- 240 a year, for the wheels inside a robot's rubber tracks.
- The axle turns with a pair of wheels, one each side of a hub, and clamps them together.
- Datum: the track's middle plane. The wheels' clamped outer faces lie 36 mm each side of it, their noses at 27, and their rims are centred at 48. Their bores are 15.05 mm.
- Between the noses: two 6202 bearings (15 mm bore), centred 21.5 mm each side, with a spacer between their inner rings. The noses bear on the inner rings at a diameter of 21 mm.
- On the outboard side: an M12 washer 2.5 mm thick and a lock nut 14.4 mm high.
- The inboard end faces the hull and can't be reached once the track is on.
- Load: 2 kN on the pair, in mud and water.

Each wheel's 1 kN acts 26.5 mm outside its bearing. The 15 mm shank therefore bends with 26.5 N m, or 80 MPa, which 303 stainless takes without plating.

The nut must clamp the wheels and not a shoulder. The stack is 72 mm long, so the shank stops at 69, inside the outer wheel's bore. The wheel's 1 kN tips its nose with 1 kN x 21 mm = 21 N m. The nose bears on a ring 21 mm across with a 15 mm hole, and no edge of it lifts as long as the clamp acts within (10.5² + 7.5²) / (4 x 10.5) = 4.0 mm of the middle. The clamp therefore has to exceed 21 / 4.0 = 5.3 kN, which is easy for M12. A 9.4 mm neck gives the thread its run-out.

The head is a 22 mm hexagon, 6 mm thick. It is left from the hexagon bar that the axle is turned from, so it costs only a facing cut. As nobody can reach it with the track on, an 8 mm hexagon is milled on the outboard tip, small enough for the nut to pass. A spanner there holds the axle while the nut is tightened.

The part in CadQuery (millimetres):

```python
"""Wheel axle. The hexagon on its tip holds it from outside while the nut is tightened.

z = 0 is the head's clamping face, 36 mm inboard of the track's middle plane, and Z points outboard.
"""

import math

import cadquery as cq

B6202 = (15, 35, 11)
RIM_IN = 30
WHEEL_WEB = 6


def hexagon(flats, z0, z1):
    corners = flats / math.cos(math.pi / 6)
    return cq.Workplane("XY", origin=(0, 0, z0)).polygon(6, corners).extrude(z1 - z0)


WHEEL_FACE = RIM_IN + WHEEL_WEB
AXLE_HEAD, AXLE_SHANK, AXLE_NECK, AXLE_RELIEF, AXLE_THREAD, AXLE_TIP = (22, 6), 2 * WHEEL_FACE - 3, 9.4, 3.5, 22, (8, 8)

end = AXLE_SHANK + AXLE_THREAD
axle = (
    hexagon(AXLE_HEAD[0], -AXLE_HEAD[1], 0)
    .faces(">Z").workplane()
    .circle(B6202[0] / 2)
    .extrude(AXLE_SHANK)
    .faces(">Z").edges().chamfer(0.6)
    .faces(">Z").workplane()
    .circle(AXLE_NECK / 2)
    .extrude(AXLE_RELIEF)
    .faces(">Z").workplane()
    .circle(12 / 2)
    .extrude(AXLE_THREAD - AXLE_RELIEF)
    .faces(">Z").edges().chamfer(0.9)
    .union(hexagon(AXLE_TIP[0], end, end + AXLE_TIP[1]))
)

result = axle
```
